Design the crank of a nodding drive that turns without pause at 1 rpm and, through a link, rocks a 60 mm lever through about 92 degrees, or through about 60 when the user wants a shorter sweep. It sits on a gearmotor shaft of 10 mm with a flat 4 mm from the axis, and the link's pin is a shoulder screw with 9.5 mm of M6 thread; the nearest wall is 57 mm from the shaft's axis. The motor gives 8 N m, and 10 N m at its peak. The yearly need is 150.

With crank and link set out for an even swing, the lever's half angle has a sine of crank over lever. So 60 × sin 46° = 43 mm gives the long sweep and 60 × sin 30° = 30 mm the short one. Both pin holes are in the same arm, and the user only moves the screw.

A flat arm needs no more than laser-cut S235 plate. It is 10 mm thick, so that the pin's 9.5 mm thread is fully held. The outline joins a hub of 14 mm radius to an eye of 10 mm radius by tangents. The tip turns at 53 mm and clears the wall by 4 mm.

At 10 N m, the section beside the hub, about 25 × 10 mm, is stressed to some 10 MPa.

The shaft's bore is reamed after cutting, because play there would knock at each reversal of load. An M5 set screw enters from the hub's back, opposite the arm, and bears on the shaft's flat.

The part in build123d (millimetres):

```python
"""Tilt crank."""

from math import acos, cos, degrees, radians, sin
from build123d import *

GEAR_SHAFT = 10
CRANK_R = 43
CRANK_SHORT = 30
CRANK_HUB = 14
CRANK_T = 10
EYE_R = 10
DOWN = (Align.CENTER, Align.CENTER, Align.MAX)


def polar(r, angle):
    return r * cos(radians(angle)), r * sin(radians(angle))


def radial(angle, r, z):
    """A plane that looks outward from the z axis."""
    return Plane((*polar(r, angle), z), x_dir=(0, 0, 1), z_dir=(*polar(1, angle), 0))


def drill(plane, d, depth, spots=((0, 0),)):
    """Holes into the face that lies on plane."""
    with Locations(*[plane * Pos(*spot) for spot in spots]):
        Cylinder(d / 2, depth, align=DOWN, mode=Mode.SUBTRACT)


def arm_outline(hub, length, eye=EYE_R):
    """A hub and an eye, joined by their tangents."""
    lean = degrees(acos((hub - eye) / length))
    (a, b), (c, d) = polar(hub, lean), polar(eye, lean)
    with BuildSketch() as flat:
        with BuildLine():
            ThreePointArc((a, b), (-hub, 0), (a, -b))
            Line((a, -b), (length + c, -d))
            ThreePointArc((length + c, -d), (length + eye, 0), (length + c, d))
            Line((length + c, d), (a, b))
        make_face()
    return flat.sketch


with BuildPart() as crank:
    extrude(arm_outline(CRANK_HUB, CRANK_R), CRANK_T)
    drill(Plane.XY.offset(CRANK_T), GEAR_SHAFT, CRANK_T)
    drill(Plane.XY.offset(CRANK_T), 6, CRANK_T, [(CRANK_R, 0), (CRANK_SHORT, 0)])
    drill(radial(180, CRANK_HUB, CRANK_T / 2), 5, CRANK_HUB)

result = crank.part
```
